Design a robot's left shin, which is also half of the toy car's rear deck; 100,000 a year.

Datum: knee axis at the car's middle plane; x forward, y outward, z up.

- Knee: tongue 4.2 wide, radius 2.9, at y 5.9; bends 90 degrees. Pin 2 x 8.5, fast in you.
- Ankle at x -34.9, y 9.2, z 6.3: the foot's sprung cheeks, 3.96 apart, grip you. Pin 2, fast in the foot.
- Calf cover: meets you at z 0; 2 x 6 screw from below at x -15.5, y 6.4. Its recess takes 0.6 of you.
- Car shell, from outside: tab and catch at x -23.6 to -14.5, z 0 to 2.2 inside. The barb hooks a wall face at y 11.2; the tab is 1.55 high.
- Cover's clip prongs pass inward at x -21.1, z 0 to 2.4, 4.2 over their barbs, and must flex freely.
- Room: y 0 to 13.0; shell roof 12.3 above datum at x -8.5, 10.1 at x -29.1, open over the deck.

One leg may carry all 60 g, or a 67 N pull.

The shin is a shell in black ABS, open at z 0 where the cover closes it. Its side walls are 1.6 mm and drafted, so the core draws downward. Slides form the cross holes.

The knee is a fork 8.6 mm wide with cheeks about 2.1 mm thick. Its bores are 2.03 mm: the outer one holds the knurl under the pin's head, and the inner one carries the plain shank. The slot's roof stops the knee when straight. The ankle is a tongue 4.2 mm wide, so the foot's cheeks pinch it by 0.12 mm a side. Its eye is closed and free at 2.06 mm, because a sprung eye in ABS would creep.

The outer wall has one slot, 1.8 mm high, for tab and catch. Its mouth is chamfered 0.8 mm to find a leg that is slightly off. The inner wall's slot is 4.6 mm wide, so prongs 4.2 mm over the barbs can flex in it.

The screw boss stands on crossed ribs and reaches 0.6 mm past the seam to locate the cover. Three stepped plates form the deck.

The model, in CadQuery:

```python
"""Left shin, drawn in the car's frame: the brief's datum lies at x -13.5, y 0, z 16 here.

Its inner slot is wider than the cover's prongs, so that they stand free in it."""

import cadquery as cq

WALL = 1.6
DRAFT = 0.6
LEAD_IN = 0.3
JOINT_PIN = (2, 8.5, 3, 0.6, 1.9)
FORK_PLAY = 0.03
EYE_PLAY = 0.06
JOINT_FORK_D = JOINT_PIN[0] + FORK_PLAY
ANKLE_EYE_D = JOINT_PIN[0] + EYE_PLAY
TONGUE = 4.2
FORK = 4.4
PILOT_D = 1.6
BOSS_D = 4.2
SPIGOT = 0.6  # a screw boss enters its mate so far
WELL_Y = 16.4
ROOF_Z = 32.6
ROOF_RISE = 0.105
TAB_X = (-32, -28)
TAB_SLOT_H = 1.8
MOUTH = 0.8
CATCH_X = (-37.1, -32.9)
TAB_SLOT_X = (CATCH_X[0] - 0.1, TAB_X[1] + 0.4)
SPINE_Z = 16  # height of waist, hips and knees
HIP = (6.5, 5.6, SPINE_Z)
THIGH_L = 20
KNEE_X = HIP[0] - THIGH_L
KNEE_Y = 5.9
ANKLE = (-48.4, 9.2, 22.3)
THIGH_R, KNEE_R = 4.1, 2.9
SHIN_Y, SHIN_END_X, SHIN_WALL, DECK_DROP = (0.1, 12.8), -42.6, 1.6, 2.5
KNEE_CHEEK_R = 3.3
KNEE_W = 8.6
CALF_X = KNEE_X - THIGH_R - 0.15
PLATE_EDGE, PLATE_PITCH, PLATE_DROP = [(-22.2, 0.25), (-23.6, 3.7), (-24.9, 4.2), (-27.3, 11)], 7.1, (1.05, 1.75)
ANKLE_BLOCK_X, ANKLE_BLOCK_Y, ANKLE_BLOCK_Z = -50, 4.6, 28
SHIN_SCREW = (-29, 6.4)
CLIP_X = -34.6
CLIP_H = 2.4
CLIP_SLOT_X, CLIP_WELL_X = (CLIP_X - 1.87, CLIP_X + 1.87), (CLIP_X - 2.3, CLIP_X + 2.3)
ANKLE_R = 2.9


def plan_oblong(z, x0, x1, y0, y1):
    """A rectangle at height z, to extrude along +z."""
    return cq.Workplane("XY", origin=((x0 + x1) / 2, (y0 + y1) / 2, z)).rect(x1 - x0, y1 - y0)


def side_oblong(y, x0, x1, z0, z1):
    """An upright rectangle at y, to extrude along -y."""
    return cq.Workplane("XZ", origin=((x0 + x1) / 2, y, (z0 + z1) / 2)).rect(x1 - x0, z1 - z0)


def roof_z(x):
    return ROOF_Z + ROOF_RISE * x


def above(plane, offset=0.0):
    """All the space in front of a plane."""
    return cq.Workplane(plane).workplane(offset=offset).rect(200, 200).extrude(100)


def above_roof(drop=0.0):
    """The space above the shells' roof, lowered by drop."""
    return above(cq.Plane((0, WELL_Y, ROOF_Z - drop), normal=(-ROOF_RISE, 0, 1)))


def above_knee_slope(inset=0.0):
    return above(cq.Plane((-22, 0, roof_z(-22) - DECK_DROP), normal=(0.66, 0, 1)), -inset)


def countersink(mouth, way, bore):
    """The lead-in of a bore that runs along way from this point."""
    start = cq.Vector(*mouth) - cq.Vector(*way) * LEAD_IN
    return cq.Workplane(obj=cq.Solid.makeCone(bore / 2 + 2 * LEAD_IN, bore / 2 - LEAD_IN / 3, 7 * LEAD_IN / 3, start, cq.Vector(*way)))


def shin_plan(inset=0.0):
    """The outline that shin and cover share."""
    x0, y0, y1 = SHIN_END_X + inset, SHIN_Y[0] + inset, SHIN_Y[1] - inset
    return (
        cq.Workplane("XY", origin=(0, 0, SPINE_Z))
        .moveTo(x0, y0)
        .lineTo(-21 - inset / 3, y0)
        .lineTo(CALF_X - inset, y0 + 2.2 - inset / 2)
        .lineTo(CALF_X - inset, y1 - 3.2 + inset / 2)
        .lineTo(-21.5 - inset / 3, y1)
        .lineTo(x0 + 0.6, y1)
        .tangentArcPoint((x0, y1 - 0.6), relative=False)
        .close()
    )


shin = shin_plan().extrude(15, taper=0.5).cut(above_roof(DECK_DROP)).cut(above_knee_slope())

# knee fork, roofed as the stop
y0, y1 = KNEE_Y - KNEE_W / 2, KNEE_Y + KNEE_W / 2
fork = plan_oblong(SPINE_Z, CALF_X - 1.5, KNEE_X + KNEE_CHEEK_R, y0, y1).extrude(12, taper=0.5).cut(above_knee_slope())
cheeks = cq.Workplane("XZ", origin=(KNEE_X, KNEE_Y, SPINE_Z)).circle(KNEE_CHEEK_R - 0.05).extrude(KNEE_W / 2 - 0.05, both=True)
shin = shin.union(fork).union(cheeks)
slot = plan_oblong(SPINE_Z - 4, KNEE_X - KNEE_R - 0.5, KNEE_X + 5, KNEE_Y - FORK / 2 - 0.05, KNEE_Y + FORK / 2 + 0.05).extrude(14, taper=0.5)
stop = plan_oblong(SPINE_Z, KNEE_X + 1.6, 0, 0, 12).extrude(30 - SPINE_Z)
shin = (
    shin.cut(slot.cut(above_knee_slope(SHIN_WALL)).cut(stop))
    .cut(slot.cut(above(cq.Plane((0, 0, SPINE_Z + KNEE_R + 0.1)))))
    .cut(cq.Workplane("XZ", origin=(KNEE_X, 0, SPINE_Z)).circle(JOINT_FORK_D / 2).extrude(-12))
    .cut(countersink((KNEE_X, y1, SPINE_Z), (0, -1, 0), JOINT_FORK_D))
)

# three stepped deck plates
for k in range(3):
    front = [(x - k * PLATE_PITCH, y) for x, y in PLATE_EDGE]
    back = [(max(x - PLATE_PITCH - 0.3, SHIN_END_X + 0.15), y) for x, y in reversed(front)]
    x = front[0][0]
    top = cq.Plane((x, 0, roof_z(x) - PLATE_DROP[0]), normal=(-ROOF_RISE - (PLATE_DROP[1] - PLATE_DROP[0]) / PLATE_PITCH, -0.06, 1))
    plate = cq.Workplane("XY", origin=(0, 0, 22)).polyline(front + back).close().extrude(9)
    shin = shin.union(plate.cut(above(top)).intersect(above_roof(DECK_DROP + 0.5)))

# block beside the ankle, and the ankle's tongue
ankle_block = (
    plan_oblong(SPINE_Z, ANKLE_BLOCK_X, SHIN_END_X + 0.3, SHIN_Y[0], ANKLE_BLOCK_Y)
    .extrude(ANKLE_BLOCK_Z - SPINE_Z, taper=0.5)
    .faces(">Z")
    .edges("not <Y")
    .chamfer(0.4)
)
pad = plan_oblong(24, SHIN_END_X, SHIN_END_X + 0.45, 1.3, 3.3).extrude(ANKLE_BLOCK_Z - 25.2)  # pad on the block's front
x, y, z = ANKLE
tongue = (
    cq.Workplane("XZ", origin=(0, y, 0))
    .polyline([(x, z + ANKLE_R), (SHIN_END_X + 0.5, z + ANKLE_R - 0.8), (SHIN_END_X + 0.5, SPINE_Z), (SHIN_END_X, SPINE_Z), (x - 1.6, z - 2.4)])
    .close()
    .extrude(TONGUE / 2, both=True)
)
# the round end of the tongue, with a lead-in on both faces
tongue_end = cq.Workplane("XZ", origin=ANKLE).circle(ANKLE_R).extrude(TONGUE / 2, both=True).edges("%CIRCLE").chamfer(LEAD_IN)
shin = (
    shin.union(ankle_block)
    .union(pad)
    .union(tongue)
    .union(tongue_end)
    .cut(cq.Workplane("XZ", origin=ANKLE).circle(ANKLE_EYE_D / 2).extrude(FORK / 2, both=True))
    .cut(countersink((x, y + TONGUE / 2, z), (0, -1, 0), ANKLE_EYE_D))
)

# hollow, screw boss, and the slots for the shell's tab and catch and for the clip between the legs
shin = shin.cut(shin_plan(SHIN_WALL).extrude(15, taper=0.5).cut(above_roof(DECK_DROP + 1)).cut(above_knee_slope(SHIN_WALL)))
shin = shin.cut(
    plan_oblong(SPINE_Z, ANKLE_BLOCK_X + 1.3, SHIN_END_X - 0.2, SHIN_Y[0] + 1.3, ANKLE_BLOCK_Y - 1.3)
    .extrude(ANKLE_BLOCK_Z - SPINE_Z - WALL, taper=0.5)
)
for rib in (
    (SHIN_SCREW[0] - 0.6, SHIN_SCREW[0] + 0.6, 1, 12),
    (-41.5, SHIN_SCREW[0], SHIN_SCREW[1] - 0.6, SHIN_SCREW[1] + 0.6),
):
    shin = shin.union(plan_oblong(27, *rib).extrude(SPINE_Z + 3 - 27, taper=DRAFT).cut(above_roof(DECK_DROP + 0.5)))
boss = cq.Workplane("XY", origin=(*SHIN_SCREW, 26.4)).circle((BOSS_D + 0.1) / 2).extrude(SPINE_Z - SPIGOT - 26.4, taper=DRAFT)
pilot = cq.Workplane("XY", origin=(*SHIN_SCREW, SPINE_Z - SPIGOT)).circle((PILOT_D + 0.04) / 2).extrude(8, taper=0.5)
shin = shin.union(boss).cut(pilot)

# each slot has a chamfered mouth: outside for the shell, inside for the other leg
for (x0, x1), floor, roof_h, face, way in (
    (TAB_SLOT_X, 0, TAB_SLOT_H, SHIN_Y[1], 1),
    (CLIP_SLOT_X, -0.1, CLIP_H + 0.1, SHIN_Y[0], -1),
):
    z0, z1 = SPINE_Z + floor, SPINE_Z + roof_h
    flare = MOUTH + 0.1
    throat = side_oblong(face - way * MOUTH, x0, x1, z0, z1).extrude(way * (SHIN_WALL - MOUTH + 0.08))
    mouth = side_oblong(face + way * 0.1, x0 - flare, x1 + flare, z0 - flare, z1 + flare).extrude(way * flare, taper=45)
    shin = shin.cut(throat).cut(mouth)

shin = shin.cut(side_oblong(SHIN_Y[0], *CLIP_WELL_X, SPINE_Z, SPINE_Z + CLIP_H + 0.1).extrude(-(SHIN_WALL + 0.1)))

result = shin
```
